Needed: the right rear upright of a welded cabinet frame, 60 a year. It joins the horizontal members, carries two skin panels and passes on the crane's pull.

Heights are from its foot, which is level with the lowest members:
- 50 mm members butt against its left and front faces, centred at 25, 645, 1,435 and 1,785.5 mm.
- A 50 × 50 × 28 mm lifting block is welded on top; its upper face is at 1,812 mm.
- The side panel (right face) and the rear panel (rear face) are each held by M4 screws on the face's centre line, at 25, 610, 1,200 and 1,772 mm.
- In a lift, two of the four blocks may carry the whole 800 kg: 3,900 N upward here.
- Used indoors.

Lifting hardly loads this post. At the top pair of screw holes about 676 mm² of a 50 × 50 × 4 mm tube is left, and 3,900 N makes that 6 MPa. The panel screws choose the wall: 4 mm holds an M4 thread directly, where a thinner wall would want rivet nuts.

The tube is S235, which welds without preparation, sawn square to 1,784 mm so that the lifting block closes it at the right height. Eight threads, four in the rear face and four in the right, are cut after welding. Each goes through one wall only. The left and front faces stay plain for the members that are welded there.

The model, in CadQuery:

```python
"""Right rear post."""

import cadquery as cq

TOP = 1922
SHEET = 1.5
TUBE, TUBE_WALL = 50, 4
FRAME_Z = (110, TOP - SHEET)
FLOOR = FRAME_Z[0] + TUBE
BASE_RAIL = FLOOR - TUBE / 2
LIFTING_H = 28  # a block on each corner post, flush with the roof, takes an eye bolt DIN 580 M16 for the crane
POST_L = TOP - LIFTING_H - FRAME_Z[0]
PANEL_SCREW_Z = (BASE_RAIL, 720, 1310, TOP - LIFTING_H - 12)
PANEL_SCREW_M = 4

bore = (
    cq.Workplane("XY")
    .rect(TUBE - 2 * TUBE_WALL, TUBE - 2 * TUBE_WALL)
    .extrude(POST_L)
    .edges("|Z")
    .fillet(0.5 * TUBE_WALL)
)
post = (
    cq.Workplane("XY")
    .rect(TUBE, TUBE)
    .extrude(POST_L)
    .edges("|Z")
    .fillet(1.5 * TUBE_WALL)
    .cut(bore)
)

# Tapped holes for the right panel and the bay's back, through one wall
screw_points = [(0, z - FRAME_Z[0]) for z in PANEL_SCREW_Z]
right_panel_holes = (
    cq.Workplane("YZ", origin=(TUBE / 2, 0, 0))
    .pushPoints(screw_points)
    .circle(PANEL_SCREW_M / 2)
    .extrude(-(TUBE_WALL + 1))
)
bay_back_holes = (
    cq.Workplane("XZ", origin=(0, TUBE / 2, 0))
    .pushPoints(screw_points)
    .circle(PANEL_SCREW_M / 2)
    .extrude(TUBE_WALL + 1)
)

result = post.cut(right_panel_holes).cut(bay_back_holes)
```
